In a six-axis welding arm, the turret turns on the base and carries the shoulder. Datum: z is the waist axis, with z = 0 just above the base's rim; front is −y.

- Waist reducer: seat facing down at z = 42, pilot 160, sixteen M8 on 175. Its motor stands on top at z = 88, pilot 95, four M8 on 130.
- Shoulder axis: along x, through y = −180, z = 180. Reducer seat facing left at x = −50, pilot 190, flange 222, sixteen M8 on 206. An identical motor sits at x = 8.
- Each motor's pinion runs in its reducer, in grease.
- Shoulder torque: 440 N m static, 1,550 N m peak.
- Shoulder travel: from 75° behind upright to 135° in front of it. 2° past each end, a lug on the arm meets a buffer on the turret, 35 mm across with an M10 stud. The front buffer is 25 mm long, the back one 55 mm.
- Waist travel: ±165°. A fixed 25 mm pin stands behind the base's drum at radius 185, from z = −84 to −12. Buffers 15 mm long with M8 studs must meet it, at 5.7 kN under the drive's peak torque. In an overrun at full speed the pin bends, at up to 24 kN, and the turret must stand that.
- A cable box, 58 × 120 mm, stands at x = 133, y = 5, z = 50.
- 200 a year.

Two drives at right angles, a box and the stops have to hang together stiffly. One casting does that without joints. I choose ductile iron: the piece takes blows at its stops, and so near the waist axis its weight adds little inertia. For 200 a year it is poured in sand, over one core.

A disc 352 mm across covers the waist reducer. A barrel of 230 mm houses the shoulder reducer, and a thick web ties it down to the disc. Each reducer's seat is cut together with its motor's bore, because the pinion has to run true in the reducer. The wall between them, with the motor in its bore, closes the grease room.

The waist's stop is a lug under the disc's front, 28 mm wide and 30 mm deep, with one M8 hole through it for both buffers. The force acts 20 mm below its wider root: 5,700 × 20 / (30 × 28² / 6) = 29 MPa. In an overrun, 24 kN make it 122 MPa, about half of the 250 MPa at which common ductile iron begins to yield. The shoulder's front buffer stands on a block cast on the barrel, the back one beside the waist motor. A flat pad at z = 50 carries the cable box.

The part in CadQuery (millimetres):

```python
"""Turret."""

import math
import cadquery as cq

DISC_Z = 270
SHOULDER_Z = 180
SHOULDER_OUT = 180
UP, DOWN, RIGHT, LEFT, BACK, FRONT = (0, 0, 1), (0, 0, -1), (1, 0, 0), (-1, 0, 0), (0, 1, 0), (0, -1, 0)
PITCH = {3: 0.5, 4: 0.7, 5: 0.8, 6: 1, 8: 1.25, 10: 1.5, 12: 1.75, 16: 2}
LEAD = 0.5  # lead-in of seats and pilots
DRAFT = 1.5
DRILL_POINT = 140
NOTCH_W = 3  # each axis is zeroed with a stepped gauge blade laid in two notches that face each other across its joint


def on(x, y, z, out):
    """A face through that point, seen from outside: z is up on all upright faces."""
    return cq.Plane((x, y, z), {LEFT: FRONT, RIGHT: BACK, BACK: LEFT}.get(out, RIGHT), out)


def lifted(face, distance):
    """A face moved along its normal."""
    return cq.Plane(face.origin + face.zDir * distance, face.xDir, face.zDir)


def polar(r, angle):
    return r * math.cos(math.radians(angle)), r * math.sin(math.radians(angle))


def ring(count, pcd, start=0):
    return [polar(pcd / 2, start + 360 * k / count) for k in range(count)]


def grid(width, height, x=0, y=0):
    return [(x + i * width / 2, y + j * height / 2) for i, j in ((-1, -1), (1, -1), (1, 1), (-1, 1))]


def frame(width, height, radius, x=0, y=0):
    """The corners of a rounded rectangle."""
    return [(*corner, radius) for corner in grid(width, height, x, y)]


def beside(angle, along, aside):
    """A point on a ray from the origin, moved to the ray's left."""
    (x, y), (dx, dy) = polar(along, angle), polar(aside, angle + 90)
    return x + dx, y + dy


# the AC servo motor of both axes
MOTOR_PILOT, MOTOR_PCD = 95, 130
# two-stage cycloidal reducers: z runs from the output face toward the motor, whose flange is at motor_at
WAIST_OUTSIDE, WAIST_PILOT, WAIST_PCD, WAIST_LENGTH, WAIST_FLANGE, WAIST_MOTOR_AT = 190, 160, 175, 76, 52, 98  # size 40
SHOULDER_OUTSIDE, SHOULDER_PILOT, SHOULDER_PCD, SHOULDER_LENGTH, SHOULDER_FLANGE, SHOULDER_MOTOR_AT = 222, 190, 206, 84, 50, 108  # size 80: its case and screws show in the barrel
CARRIER_PILOT = 3
MOTOR_RING_ROOM = (2.1, 1.15)
MOTOR_SPOTS = ring(4, MOTOR_PCD, 45)

STOCK = 2.5  # on the machined faces of castings
DRUM_R = (161.5, 156.5)
COLUMN_H = 263
DUST_SEAL = (302, 310, 3)
LUG_W, LUG_ROOT_W, LUG_BUFFER = 28, 44, (25, 15, 8)  # buffers: diameter, length, stud
TRUNK_R = 129.5  # radius at which the power cable lies in the base
TRUNK_CLAMP_PITCH = 14
WAIST_ZERO = 30
WAIST_NOTCH_R = (DUST_SEAL[1] / 2 + 2, DRUM_R[0] + 5)
DISC_R, DISC_T, SKIRT_R, BOSS_R = 176, 30, (150, 161), 102
WAIST_OUT_Z = COLUMN_H - CARRIER_PILOT - DISC_Z
WAIST_SEAT_Z, WAIST_MOTOR_Z = WAIST_OUT_Z + WAIST_FLANGE, WAIST_OUT_Z + WAIST_MOTOR_AT
BARREL_R, BARREL_END, SHOULDER_OUT_X = 115, 20, -100
SHOULDER_SEAT_X, SHOULDER_MOTOR_X = SHOULDER_OUT_X + SHOULDER_FLANGE, SHOULDER_OUT_X + SHOULDER_MOTOR_AT
MOTOR_WELL_D = 156
NECK = [(-165, 18), (-203, 80), (-120, SHOULDER_Z), (-68, SHOULDER_Z - 20), (-72, 60), (-100, 30)]  # y, z: ties the barrel to the disc
STOP_ANGLE, STOP_W, STOP_R, STOP_END, STOP_FACE_AT = 137, 36, 155, -95, 13
BACK_STOP_Y = -33
FRONT_BUFFER, BACK_BUFFER, BUFFER_R, BUFFER_X = (35, 25, 10), (35, 55, 10), 134, -77
LUG_Y, LUG_Z, LUG_BUFFER_Z = (-195, -165), (-42, -8, 24), -28  # waist stop
JUNCTION_AT, JUNCTION_SIZE, JUNCTION_PAD_Z = (133, 5), (58, 120, 84), 50
JUNCTION_SPOTS, JUNCTION_EARTH, TRUNK_X = [(-13, -42), (-13, 42), (15, 26)], (13, -42), -2
LINER_POST = (59, 30)
LINER_FOOT_SPOTS = [(27, -5.5), (27, 5.5)]
GREASE_R = 68
WAIST_UNDER, WAIST_TOP = on(0, 0, WAIST_SEAT_Z, DOWN), on(0, 0, WAIST_MOTOR_Z, UP)
SHOULDER_INNER, SHOULDER_OUTER = on(SHOULDER_SEAT_X, -SHOULDER_OUT, SHOULDER_Z, LEFT), on(SHOULDER_MOTOR_X, -SHOULDER_OUT, SHOULDER_Z, RIGHT)
DISC_UNDER, JUNCTION_FACE = on(0, 0, 0, DOWN), on(*JUNCTION_AT, JUNCTION_PAD_Z, UP)
WAIST_BORE_DEPTH = WAIST_LENGTH - WAIST_FLANGE + 2
WAIST_WALL = WAIST_MOTOR_Z - WAIST_SEAT_Z - WAIST_BORE_DEPTH
SHOULDER_BORE_DEPTH = SHOULDER_LENGTH - SHOULDER_FLANGE + 2
SHOULDER_WALL = SHOULDER_MOTOR_X - SHOULDER_SEAT_X - SHOULDER_BORE_DEPTH
WAIST_GREASE_SPOTS, SHOULDER_GREASE_SPOTS = [(-30, GREASE_R - 4)], [(0, GREASE_R), (0, -GREASE_R)]
EYE_SEAT_Z, EYE_BOSS_Z, EYE_SEAT_D, EYE_RISE = 37, 19, 28, 9  # DIN 580 M10 lifting eyes bear on level seats
EYE_SPOTS = [polar(128, angle) for angle in (52, 135, 215, 310)]
HANGER_ANGLE, HANGER_PAD = -32, frame(40, 32, 5, 139)  # a pad under the disc carries the trunks' upper clamp
HANGER_SPOTS = [beside(-HANGER_ANGLE, TRUNK_R, side * TRUNK_CLAMP_PITCH / 2) for side in (1, -1)]
SHOULDER_ZERO = 24  # behind upright
STOP_FACE = cq.Plane(SHOULDER_INNER.toWorldCoords((*beside(90 - STOP_ANGLE, BUFFER_R, STOP_FACE_AT), SHOULDER_SEAT_X - BUFFER_X)), LEFT, (0, *polar(1, STOP_ANGLE)))


def neighbours(corners):
    """Each corner of an outline between the one before and the one after."""
    return zip(corners[-1:] + corners[:-1], corners, corners[1:] + corners[:1])


def bends(corners):
    """For each corner (x, y) or (x, y, radius) of an outline: where its arc begins, its middle, and where it ends."""
    found = []
    for before, corner, after in neighbours(corners):
        at = cq.Vector(*corner[:2])
        if len(corner) < 3 or not corner[2]:
            found.append((at, None, at))
            continue
        a, b = ((cq.Vector(*p[:2]) - at).normalized() for p in (before, after))
        half, inward = a.getAngle(b) / 2, (a + b).normalized()
        reach = corner[2] / math.tan(half)
        found.append((at + a * reach, at + inward * (corner[2] / math.sin(half) - corner[2]), at + b * reach))
    return found


def outline(corners, face):
    """A closed wire of straights and corner radii on a face."""
    arcs = bends(corners)
    wire = cq.Workplane(face).moveTo(arcs[-1][2].x, arcs[-1][2].y)
    for start, middle, end in arcs:
        wire = wire.lineTo(start.x, start.y)
        if middle is not None:
            wire = wire.threePointArc((middle.x, middle.y), (end.x, end.y))
    return wire.close()


def inset(corners, by):
    """An anticlockwise outline drawn in all round; its radii are on outer corners."""
    moved = []
    for before, corner, after in neighbours(corners):
        at = cq.Vector(*corner[:2])
        a, b = (at - cq.Vector(*before[:2])).normalized(), (cq.Vector(*after[:2]) - at).normalized()
        shift = (a + b) * (by / (1 + a.dot(b)))
        moved.append((at.x - shift.y, at.y + shift.x, *(r - by for r in corner[2:])))
    return moved


def lathe(profile, face):
    """Revolves a half section of (radius, height over the face) about the face's normal."""
    return outline(profile, cq.Plane(face.origin, face.xDir, face.yDir * -1)).revolve(360, (0, 0), (0, 1))


def drafted(corners, face, ahead, behind, taper=DRAFT):
    """An anticlockwise outline on a casting's parting, drawn out to both sides with draft."""
    halves = []
    for amount in (ahead, -behind):
        if amount:
            end = inset(corners, abs(amount) * math.tan(math.radians(taper)))
            halves.append(cq.Solid.makeLoft([outline(corners, face).val(), outline(end, lifted(face, amount)).val()], True))
    return cq.Workplane("XY").newObject(halves)


def drill(face, spots, size, depth, through=False):
    """A pattern of tapped holes. Threads are plain, at their major diameter; a blind hole ends in the drill's point."""
    r, core, deep = size / 2, (size - PITCH[size]) / 2, depth + 2 * PITCH[size]
    end = [(0, -depth)] if through else [(core, -depth), (core, -deep), (0, -deep - core / math.tan(math.radians(DRILL_POINT / 2)))]
    bit = lathe([(0, 0), (r, 0), (r, -depth), *end], cq.Plane.named("XY")).val()
    return cq.Workplane(face).pushPoints(spots).eachpoint(lambda spot: bit.moved(spot), True)


def bore(face, d, depth, lead=LEAD, above=0):
    """A machined round recess or bore under a face. above: how much metal over the face goes with it."""
    r = d / 2
    mouth = [(r + lead, above), (r, -lead)] if lead else [(r, above)]
    return lathe([(0, above), *mouth, (r, -depth), (0, -depth)], face)


def motor_ring_room(face):
    """The recess in which an O-ring lies round a motor's pilot."""
    width, depth = MOTOR_RING_ROOM
    return bore(face, MOTOR_PILOT + 2 * width, depth, 0)


def motor_bore(face, wall):
    """The pilot's bore under the O-ring's recess."""
    depth = MOTOR_RING_ROOM[1]
    return bore(lifted(face, -depth), MOTOR_PILOT, wall - depth, 0.3)


def slot(face, start, end, width, depth):
    """One pass of an end mill in a face, from centre to centre."""
    (x0, y0), (x1, y1) = start, end
    return (
        cq.Workplane(face)
        .moveTo((x0 + x1) / 2, (y0 + y1) / 2)
        .slot2D(math.hypot(x1 - x0, y1 - y0) + width, width, math.degrees(math.atan2(y1 - y0, x1 - x0)))
        .extrude(-depth)
    )


def notch(face, angle, r0, r1, depth=3):
    return slot(face, polar(r0, angle), polar(r1, angle), NOTCH_W, depth)


def skim(face, corners, height=2 * STOCK + 3):
    """What stands over a face within an outline, to be machined away."""
    return outline(corners, face).extrude(height)


def roof(face, width, length):
    """Trims a pad that crosses a casting's parting, the face's x axis, so that it falls away to both sides with draft."""
    fall = width / 2 * math.tan(math.radians(DRAFT))
    across = cq.Plane(face.origin, face.yDir, face.xDir)
    return outline([(-width / 2, -fall), (0, 0), (width / 2, -fall), (width / 2, 6), (-width / 2, 6)], across).extrude(length / 2, both=True)


def turret_core():
    """The room under the disc, for the waist reducer and for its motor's pilot."""
    ceiling = WAIST_SEAT_Z + WAIST_BORE_DEPTH - STOCK
    core = lathe([(0, -35), (SKIRT_R[0], -30), (SKIRT_R[0], 22, 8), (WAIST_OUTSIDE / 2 + 8, 33, 4), (WAIST_OUTSIDE / 2 - 2, WAIST_SEAT_Z - STOCK, 4), (WAIST_PILOT / 2 - STOCK, WAIST_SEAT_Z - STOCK, 3),
                  (WAIST_PILOT / 2 - STOCK, ceiling, 4), (MOTOR_PILOT / 2 - STOCK, ceiling, 3), (MOTOR_PILOT / 2 - STOCK, WAIST_MOTOR_Z + 35), (0, WAIST_MOTOR_Z + 37)], on(0, 0, 0, UP))
    for x, y in EYE_SPOTS:
        core = core.cut(lathe([(0, EYE_BOSS_Z), (11, EYE_BOSS_Z, 2), (13, EYE_SEAT_Z), (0, EYE_SEAT_Z)], on(x, y, 0, UP)))
    hanger = cq.Plane((0, 0, -STOCK), (*polar(1, HANGER_ANGLE), 0), UP)
    return core.cut(drafted(HANGER_PAD, hanger, DISC_T + STOCK, 0, -DRAFT))


def turret_skin():
    """The casting's outside; it parts at x = 0."""
    parting, top = on(0, 0, 0, RIGHT), WAIST_MOTOR_Z + STOCK + 2
    axis = on(0, -SHOULDER_OUT, SHOULDER_Z, RIGHT)
    stop = cq.Plane(axis.origin, (0, *polar(1, STOP_ANGLE)), RIGHT)
    inner, floor, hole = SHOULDER_SEAT_X - STOCK, SHOULDER_SEAT_X + SHOULDER_BORE_DEPTH - STOCK, MOTOR_PILOT / 2 - STOCK
    skin = lathe([(0, -5), (SKIRT_R[0] - 2, -5), (SKIRT_R[1], -1), (DISC_R, DISC_T - 6, 3), (DISC_R - 1, DISC_T, 3), (BOSS_R + 1, 47, 8), (BOSS_R, top + 0.5, 5), (0, top + 0.5)], on(0, 0, 0, UP))
    skin = skin.cut(roof(cq.Plane((0, 0, top), BACK, UP), 240, 240))
    skin = skin.union(lathe([(0, inner), (BARREL_R - 1, inner), (BARREL_R, 0), (BARREL_R - 0.5, BARREL_END, 18), (0, BARREL_END)], axis))
    skin = skin.union(drafted(NECK[::-1], parting, BARREL_END - 8, -SHOULDER_SEAT_X - 3))
    skin = skin.union(drafted(frame(STOP_W, 54, 3, 0, STOP_R - 27), stop, 6, -STOP_END, 1))
    # the waist's stop lug, on a wider root
    root = [(LUG_Y[1], 2), (LUG_Y[1] + 8, 12), (LUG_Y[1] + 8, LUG_Z[2]), (LUG_Y[0] + 12, LUG_Z[2], 5), (LUG_Y[0], LUG_Z[1])]
    skin = skin.union(drafted([(LUG_Y[0], LUG_Z[0] - STOCK), (LUG_Y[1], LUG_Z[0] - STOCK), *root], parting, LUG_W / 2, LUG_W / 2))
    skin = skin.union(drafted([(LUG_Y[1], LUG_Z[1]), *root], parting, LUG_ROOT_W / 2, LUG_ROOT_W / 2))
    # the pad of the junction box
    skin = skin.union(drafted(frame(JUNCTION_SIZE[1] + 9, 36, 3, JUNCTION_AT[1], JUNCTION_PAD_Z - 13), parting, JUNCTION_AT[0] + JUNCTION_SIZE[0] / 2 + 1, 0, 1))
    return skin.cut(lathe([(0, inner), (SHOULDER_PILOT / 2 - STOCK, inner), (SHOULDER_PILOT / 2 - STOCK - 1.2, floor, 4), (hole, floor), (hole - 0.5, 0), (hole, SHOULDER_MOTOR_X + STOCK),
                           (MOTOR_WELL_D / 2, SHOULDER_MOTOR_X + STOCK), (MOTOR_WELL_D / 2 + 5, BARREL_END), (0, BARREL_END)], axis))


LUG_FACE = on(0, sum(LUG_Y) / 2, LUG_Z[0], DOWN)
WAIST_MOTOR_PAD = frame(2 * BOSS_R + 4, 160, 0, 0, 24)
JUNCTION_PAD = frame(80, 150, 11, 10)

turret = turret_skin().cut(turret_core())

# the waist's seats
turret = (
    turret
    .cut(bore(on(0, 0, -6, DOWN), 2 * SKIRT_R[1] + 6, 6, 0))
    .cut(bore(DISC_UNDER, WAIST_OUTSIDE + 4, WAIST_SEAT_Z, 0))
    .cut(bore(WAIST_UNDER, WAIST_PILOT, WAIST_BORE_DEPTH, 1))
    .cut(motor_ring_room(WAIST_TOP))
    .cut(motor_bore(WAIST_TOP, WAIST_WALL))
)

# flat faces
turret = (
    turret
    .cut(skim(LUG_FACE, frame(LUG_W + 8, 30, 0)))
    .cut(skim(WAIST_TOP, WAIST_MOTOR_PAD))
    .cut(skim(JUNCTION_FACE, JUNCTION_PAD, WAIST_MOTOR_Z))
)

# the harness hole and the shoulder's seats
turret = (
    turret
    .cut(bore(on(JUNCTION_AT[0] + TRUNK_X, JUNCTION_AT[1], JUNCTION_PAD_Z, UP), 40, 36, 1))
    .cut(bore(lifted(SHOULDER_INNER, 45), 2 * BARREL_R + 4, 45, 0))
    .cut(bore(SHOULDER_INNER, SHOULDER_PILOT, SHOULDER_BORE_DEPTH, 1))
    .cut(bore(lifted(SHOULDER_OUTER, STOCK), MOTOR_WELL_D, STOCK, 0, BARREL_END))
    .cut(motor_ring_room(SHOULDER_OUTER))
    .cut(motor_bore(SHOULDER_OUTER, SHOULDER_WALL))
)
for x, y in EYE_SPOTS:
    turret = turret.cut(bore(on(x, y, EYE_SEAT_Z + EYE_RISE, UP), EYE_SEAT_D, EYE_RISE, 0))

# the stop's flank and the zeroing notches
flank = [beside(90 - STOP_ANGLE, r, STOP_FACE_AT + 8) for r in (BARREL_R - 8, STOP_R + 10)]
turret = (
    turret
    .cut(slot(lifted(SHOULDER_INNER, SHOULDER_SEAT_X - STOP_END), *flank, 16, BUFFER_X + 20 - STOP_END))
    .cut(notch(DISC_UNDER, -WAIST_ZERO, *WAIST_NOTCH_R))
    .cut(notch(SHOULDER_INNER, 90 + SHOULDER_ZERO, SHOULDER_OUTSIDE / 2 - 1, BARREL_R + 2))
)

# tapped holes
turret = (
    turret
    .cut(drill(WAIST_UNDER, ring(16, WAIST_PCD, 11.25), 8, 18.5))
    .cut(drill(DISC_UNDER, HANGER_SPOTS, 5, 10))
    .cut(drill(on(0, 0, EYE_SEAT_Z, UP), EYE_SPOTS, 10, EYE_SEAT_Z - EYE_BOSS_Z, True))
    .cut(drill(WAIST_TOP, MOTOR_SPOTS, 8, 13))
    .cut(drill(WAIST_TOP, WAIST_GREASE_SPOTS, 8, WAIST_WALL, True))
    .cut(drill(WAIST_TOP, [(LINER_POST[0] + x, LINER_POST[1] + y) for x, y in LINER_FOOT_SPOTS], 5, 12))
    .cut(drill(JUNCTION_FACE, JUNCTION_SPOTS, 5, 13))
    .cut(drill(JUNCTION_FACE, [JUNCTION_EARTH], 6, 13))
    .cut(drill(SHOULDER_INNER, ring(16, SHOULDER_PCD, 11.25), 8, 16.5))
    .cut(drill(SHOULDER_OUTER, MOTOR_SPOTS, 8, 13))
    .cut(drill(SHOULDER_OUTER, SHOULDER_GREASE_SPOTS, 8, SHOULDER_WALL, True))
    .cut(drill(STOP_FACE, [(0, 0)], FRONT_BUFFER[2], 13))
    .cut(drill(WAIST_TOP, [(BUFFER_X, BACK_STOP_Y)], BACK_BUFFER[2], 13))
    .cut(drill(on(LUG_W / 2, sum(LUG_Y) / 2, LUG_BUFFER_Z, RIGHT), [(0, 0)], LUG_BUFFER[2], LUG_W, True))
)

result = turret
```
